One shaft of a floor robot's gearbox turns two side brushes. This part sits on that shaft: it drives one brush by a belt, and the other through a neighbouring gear.

- Shaft: steel, 1.5 mm across for 9.2 mm above a 2 mm shoulder at z 0. The part must turn with it. About 340 rpm.
- Neighbouring gear: PA6, 24 teeth, module 0.5, no shift, 12 mm away, z 0 to 4, turning at the same speed the other way. It carries a pulley 10.2 mm across at belt height.
- Belt: round rubber, 1.5 mm, middle at z 7.4, pulling with 0.6 N a strand. It runs to a pulley of 20 mm pitch diameter, which should turn at about 150 rpm. The belt must pass between the two small pulleys when it is put on.
- Each belt slips when its brush takes 10 mN m.
- Yearly need: 200,000.

Equal speed at 12 mm centres means 24 teeth here too. The belt ratio asks for 340/150, so the pulley's pitch diameter is 9 mm. Gear and pulley are one acetal moulding, 9.2 mm high.

The rim stands only 0.6 mm outside the belt's middle. That makes it 10.2 mm across and leaves 12 - 10.2 = 1.8 mm between the pulleys, enough for the 1.5 mm belt. The belt wedges in a 40° V, so it grips with little tension. This groove needs slides in the mould, and so does the 9 mm neck between the rim and the gear; the same slides form both.

With both belts slipping, the press fit carries 2 x 10 x 9/20 = 9 mN m. The bore is 1.44 mm and grips along the whole shaft end. Its lead-in is only 0.1 mm, because the shoulder it stops on is just 0.25 mm wide. A ring-shaped hollow from below keeps the thick middle from sinking as it cools.

CAD program (CadQuery, mm):

```python
"""Brush gear. The shaft's shoulder, z 0 in the brief, lies at z 41 here."""

import math
import cadquery as cq


def polar(r, angle, centre=(0, 0)):
    return centre[0] + r * math.cos(math.radians(angle)), centre[1] + r * math.sin(math.radians(angle))


FINE_DRAFT = 0.6  # of the ring-shaped hollow; the bore has none
PRESS = 0.06  # interference of steel in acetal, nylon and PP
SEAT_LEAD = 0.1  # of a bore whose face stops on a shaft's shoulder
PIN_END_D = 1.5
MODULE = 0.5
BACKLASH = 0.09
BRUSH_TEETH = 24
BELT_D = 1.5
BELT_Z = 48.4
SMALL_PULLEY = 9
VEE_ANGLE, VEE_ROOT, VEE_FLANGE = 40, 1, 0.6  # under and over the belt's middle; a belt passes between the small pulleys
PULLEY_Z = (46.6, 50.2)
BRUSH_GEAR_Z = (41, 45)


def spun(*profile):
    """A solid of revolution about z from (radius, z) corners."""
    return cq.Workplane("XZ").polyline(profile).close().revolve(360, (0, 0, 0), (0, 1, 0))


def flank(module, teeth, shift, addendum=1):
    """Radius and half angle of a 20 degree involute tooth at its root, at the start and middle of its flank, and at its tip."""
    pitch, pressure = module * teeth / 2, math.radians(20)
    base, root, tip = pitch * math.cos(pressure), pitch + module * (shift - 1.25), pitch + module * (shift + addendum)
    involute = lambda a: math.tan(a) - a
    thick = module * (math.pi / 2 + 2 * shift * math.tan(pressure)) - BACKLASH / 2
    start = max(base, root + 0.15 * module)
    return [(r, thick / 2 / pitch + involute(pressure) - involute(math.acos(min(base / r, 1)))) for r in (root, start, (start + tip) / 2, tip)]


def spur(teeth, shift, z0, z1):
    """A spur gear whose first tooth lies on +x."""
    points = flank(MODULE, teeth, shift)
    outline = cq.Workplane("XY", origin=(0, 0, z0))
    for k in range(teeth):
        rise, fall = ([polar(r, 360 * k / teeth + s * math.degrees(a)) for r, a in points] for s in (-1, 1))
        outline = outline.lineTo(*rise[0]) if k else outline.moveTo(*rise[0])
        outline = (
            outline.lineTo(*rise[1])
            .threePointArc(rise[2], rise[3])
            .lineTo(*fall[3])
            .threePointArc(fall[2], fall[1])
            .lineTo(*fall[0])
        )
    return outline.close().extrude(z1 - z0)


def belt_pulley(pitch_d, z0):
    """A pulley with a V groove, in which the round belt wedges, on a hub that starts at z0."""
    r, slope = pitch_d / 2, math.radians(VEE_ANGLE / 2)
    vee = [(r + out, BELT_D / 2 / math.cos(slope) + out * math.tan(slope)) for out in (VEE_FLANGE, -VEE_ROOT)]
    return spun(
        (0, z0),
        (r, z0),
        (r, PULLEY_Z[0]),
        (r + VEE_FLANGE, PULLEY_Z[0]),
        *[(x, BELT_Z - half) for x, half in vee],
        *[(x, BELT_Z + half) for x, half in reversed(vee)],
        (r + VEE_FLANGE, PULLEY_Z[1]),
        (0, PULLEY_Z[1]),
    )


hole = PIN_END_D - PRESS
bottom, roof = BRUSH_GEAR_Z[0], PULLEY_Z[0]
narrowing = (roof - bottom) * math.tan(math.radians(FINE_DRAFT))

hollow = spun((4.2 / 2 - narrowing, bottom), (6.8 / 2, bottom), (6.8 / 2 - narrowing, roof), (4.2 / 2, roof))
bore = spun(
    (0, bottom),
    (hole / 2 + SEAT_LEAD, bottom),
    (hole / 2, bottom + SEAT_LEAD),
    (hole / 2, PULLEY_Z[1]),
    (0, PULLEY_Z[1]),
)

result = (
    spur(BRUSH_TEETH, 0, *BRUSH_GEAR_Z)
    .union(belt_pulley(SMALL_PULLEY, BRUSH_GEAR_Z[1]))
    .cut(hollow)  # cored out
    .cut(bore)
)
```
